The floating member of a three-rail drawer slide runs between two sets of 4.76 mm balls. Datum: its front end (x), centre line (y), cabinet wall (z).

- Outer balls: y ±19.2, z 5.55, x 85 to 265. Inner balls: y ±13.78, z 8.16, x 19 to 207. End balls press with 100 and 61 N.
- The outer rail's web surface is at z 1.21, with screw heads 8 mm across and 2.5 mm high on the centre line; a driver must reach them.
- The inner cage, 25.5 mm wide, must stop with its rear at x 212.5.
- A guide block at the front passes on 150 N through two keys, 4.4 × 6.2 mm, at x 3.5 to 8, |y| 4.2 to 10.5. A 3 mm rivet at (10.5, 2) holds it.
- Two buffers with necks 2.6 mm wide, centred at z 5.55, take 75 N each at x 280.
- The rear end meets a bumper at x 281.5 with 150 N.
- 500,000 a year.

Both ball rows must run on one flange, and a single layer of strip cannot have grooves back to back. I bend each flange into a wave: a trough outside for the outer balls, then an arch over the inner ones, both of 2.45 mm radius. The rail is 34.8 mm across the waves. Rolls can reach these open arcs, so it is roll formed from 1.21 mm S355-class strip and zinc plated.

The web's centre is raised by 2.8 mm, which leaves 3.26 mm for the 2.5 mm screw heads. Windows 10 mm wide let the 8 mm heads and the driver through.

A press then lances the two cage stops, pierces the key windows and folds four ears at the rear. Each pair of ears stands 2.4 mm apart and pinches a buffer's neck. An ear takes 37.5 N about 2.4 mm from its root: 37.5 × 2.4 / 0.65 = 138 MPa. The rivet's hole is countersunk at the back, so that its tail stays flush.

CAD program (FreeCAD, mm):

```python
"""Middle rail. Each flange is one wave: a raceway outside, then one inside. At its rear end an ear is folded out of each crest.
Here z = 0 is the back of the web beside its raised centre, 1.67 mm off the cabinet wall."""

import FreeCAD as App
import Part
from FreeCAD import Vector
from math import acos, copysign, cos, degrees, radians, sin, tan

HEIGHT = 45.5
SIDE_SPACE = 12.7
INNER_TRAVEL = 147
BALL, RACE_R = 4.76, 2.45  # 3/16 inch ball, and raceway radius
PLAY = 0.02  # at each raceway of the inner and middle rails; the balls are graded to each lot of plated rails
PRELOAD = 0.02  # the outer flanges spring onto their balls by so much beyond that play: both rows roll, loaded or not
TRACK = BALL + 2 * PLAY
SCREW = 4.5
T, R = 1.21, 1  # the rails' strip, in the first stock gauge over 1 mm, and its inside bend radius
CORNER = R + T
LUG_W = 4.5  # width of the steel stops along the rail
SINK_D = 5.8
RIVET_HOLE = 3.1
SINK_H = 0.7
INNER_H = 24
GROOVE_IN = 30
MIDDLE_L, CROWN, RISE, RAMP = 281.5, 12.5, 2.8, 50  # length; flat width, height and slope of the raised centre
TUCK, CURL, MIDDLE_LEG = 21, 40, 1.25  # angles at which the waved flange begins and ends; its straight edge
WINDOW_W = 10  # screw windows
EAR_GAP, EAR_ROOT = 2.4, 2.5  # the out-stop's ears: the strip of raceway between two, and where they leave the flange
BLOCK_RIVET, KEY_X, KEY_L, KEY_IN, KEY_OUT = (10.5, 2), 3.5, 4.5, 4.2, 10.5  # seat of the guide block: rivet and two windows
MIDDLE_HOLES = [(250.5, 0, 42, WINDOW_W), (276.5, 0, SCREW, SCREW),
                (38, 0, 28, WINDOW_W), (97, 0, 42, WINDOW_W), (*BLOCK_RIVET, RIVET_HOLE, RIVET_HOLE)]
BLOCK_L = 12
PARK = 2  # the inner rail, as it comes out, draws the cage so much further, onto two prongs of the guide block
INNER_ROW = INNER_H / 2 - (CORNER + RACE_R) * (1 - cos(radians(GROOVE_IN))) + TRACK / 2
INNER_DEPTH = SIDE_SPACE - CORNER - (CORNER + RACE_R) * sin(radians(GROOVE_IN))
OUTER_ROW = HEIGHT / 2 - T - BALL / 2 + PLAY + PRELOAD
FLOOR, CREST = OUTER_ROW - TRACK / 2, INNER_ROW + TRACK / 2 + T  # outside of the middle rail's wave
WAVE = degrees(acos(1 - (CREST - FLOOR) / (2 * RACE_R + T)))
OUTER_DEPTH = INNER_DEPTH - (2 * RACE_R + T) * sin(radians(WAVE))
MIDDLE_DEPTH = OUTER_DEPTH - CORNER - (CORNER + RACE_R) * sin(radians(TUCK))
MIDDLE_WEB = 2 * (FLOOR + RACE_R - (CORNER + RACE_R) * cos(radians(TUCK)))
SHOULDER, EAR_Z = MIDDLE_WEB / 2 + CORNER, OUTER_DEPTH - MIDDLE_DEPTH  # the wave's other crest, and the trough between them
EAR_W = EAR_Z - EAR_GAP / 2
CAGE_T = 0.46
CAGE_W = 25.5
SEGMENTS = 5
PITCH = 12.7
CAGE_GAP = 2
CAGE_L = 2 * SEGMENTS * PITCH - CAGE_GAP
CAGE_X = BLOCK_L + PARK + INNER_TRAVEL / 2 + CAGE_L / 2  # its centre when shut; it floats, and is drawn in time with its rail
CAGE_STOP_X, CAGE_STOP_Y, CAGE_STOP_H = CAGE_X + (CAGE_L + LUG_W) / 2, (CAGE_W - CAGE_T) / 2, 3.3
BUFFER_H = 3


def crowned(crown, web, angle, t, r):
    """Steps of a web with a raised centre, up to and with the bend of its flange."""
    setback = (r + t / 2) * tan(radians(RAMP / 2))
    shoulder = (web - crown) / 2 - RISE / tan(radians(RAMP)) - 2 * setback
    return [(crown / 2, -RAMP, r), (RISE / sin(radians(RAMP)) - 2 * setback, RAMP, r), (shoulder, angle, r)]


MIDDLE_STEPS = [*crowned(CROWN, MIDDLE_WEB, 90 + TUCK, T, R),
                (0, -TUCK - WAVE, RACE_R), (0, WAVE + CURL, RACE_R), (MIDDLE_LEG, 0, 0)]


def mirrored(shape):
    """The same shape on the other side of the rail's middle plane."""
    return shape.mirror(Vector(0, 0, 0), Vector(0, 1, 0))


def section(plane, start, steps, t):
    """Face of a bent strip whose middle line sets out from start along x; each step is a flat, then a bend.
    The plane is given by its origin and its x and y directions."""
    origin, x_dir, y_dir = plane
    x, y, way = *start, 0
    runs = []  # stations (x, y, heading) of each line and arc
    for flat, angle, r in steps:
        if flat:
            end = (x + flat * cos(way), y + flat * sin(way), way)
            runs.append([(x, y, way), end])
            x, y, way = end
        if angle:
            bend = copysign(r + t / 2, angle)
            arc = [(x + bend * (sin(h) - sin(way)), y - bend * (cos(h) - cos(way)), h)
                   for h in (way, way + radians(angle) / 2, way + radians(angle))]
            runs.append(arc)
            x, y, way = arc[-1]

    def beside(station, d):
        px, py, h = station
        return origin + x_dir * (px - d * sin(h)) + y_dir * (py + d * cos(h))

    def draw(run, d):
        points = [beside(station, d) for station in run]
        curve = Part.Arc(*points) if len(points) == 3 else Part.LineSegment(*points)
        return curve.toShape()

    def cap(station, d):
        return Part.LineSegment(beside(station, -d), beside(station, d)).toShape()

    edges = [draw(run, -t / 2) for run in runs]
    edges.append(cap(runs[-1][-1], t / 2))
    edges += [draw(run[::-1], t / 2) for run in reversed(runs)]
    edges.append(cap(runs[0][0], -t / 2))
    return Part.Face(Part.Wire(edges))


def tab(plane, root, x, height):
    """Side view of a tab that leaves the web at root and stands up at x."""
    return section(plane, (root, T / 2), [(x - root - R - T / 2, 90, R), (height - T - R, 0, 0)], T)


def slot(x, y, along, across):
    """A slot with round ends, lying along x."""
    r = across / 2
    left, right = x - along / 2 + r, x + along / 2 - r
    a, b = Vector(left, y - r, 0), Vector(right, y - r, 0)
    c, d = Vector(right, y + r, 0), Vector(left, y + r, 0)
    outline = Part.Wire([
        Part.LineSegment(a, b).toShape(),
        Part.Arc(b, Vector(right + r, y, 0), c).toShape(),
        Part.LineSegment(c, d).toShape(),
        Part.Arc(d, Vector(left - r, y, 0), a).toShape(),
    ])
    return Part.Face(outline).extrude(Vector(0, 0, SIDE_SPACE))


def punch(body, holes):
    """Round holes and slots through the web."""
    for x, y, along, across in holes:
        if along == across:
            hole = Part.makeCylinder(along / 2, SIDE_SPACE, Vector(x, y, 0))
        else:
            hole = slot(x, y, along, across)
        body = body.cut(hole)
    return body


def lugs(body, x, y, height, cut=0.1):
    """A pair of lugs, cut out of the web toward its centre and bent up at y. A cage strikes them edge on."""
    root = -R - T / 2
    opening = Part.makeBox(LUG_W + 2 * cut, height + cut, 1.5 * T,
                           Vector(x - LUG_W / 2 - cut, y - root - height - cut, 0))
    foot = (Vector(x + LUG_W / 2, y, 0), Vector(0, -1, 0), Vector(0, 0, 1))
    lug = tab(foot, root - 0.1, 0, height).extrude(Vector(-LUG_W, 0, 0))
    return body.cut(opening).cut(mirrored(opening)).fuse(lug).fuse(mirrored(lug))


def key_windows():
    """Two windows across the slopes of the middle rail's web."""
    window = Part.makeBox(KEY_L, KEY_OUT - KEY_IN, SIDE_SPACE, Vector(KEY_X, KEY_IN, 0))
    upright = [edge for edge in window.Edges if edge.BoundBox.ZLength > SIDE_SPACE / 2]
    window = window.makeFillet(T / 2, upright)
    return window, mirrored(window)


half = section((Vector(0, 0, 0), Vector(0, 1, 0), Vector(0, 0, 1)), (0, RISE + T / 2), MIDDLE_STEPS, T)
half = half.extrude(Vector(MIDDLE_L, 0, 0))
rail = half.fuse(mirrored(half)).removeSplitter()
rail = punch(rail, MIDDLE_HOLES)
sink = Part.makeCone(SINK_D / 2, RIVET_HOLE / 2, SINK_H, Vector(*BLOCK_RIVET, RISE))
rail = rail.cut(sink)
for window in key_windows():
    rail = rail.cut(window)
rail = lugs(rail, CAGE_STOP_X, CAGE_STOP_Y, CAGE_STOP_H)
for y, side in ((SHOULDER, -1), (CREST, 1)):
    origin = Vector(MIDDLE_L, y - T, EAR_Z + side * (EAR_GAP + EAR_W) / 2 - EAR_W / 2)
    notch = Part.makeBox(2 * EAR_ROOT, 2.1 * T, EAR_W, origin - Vector(EAR_ROOT, 1.05 * T, 0))
    ear = tab((origin, Vector(1, 0, 0), Vector(0, 1, 0)), -EAR_ROOT, -T / 2, CREST + BUFFER_H + T - y)
    ear = ear.extrude(Vector(0, 0, EAR_W))
    rail = rail.cut(notch).cut(mirrored(notch)).fuse(ear).fuse(mirrored(ear))

result = rail.removeSplitter()
Part.show(result)
```
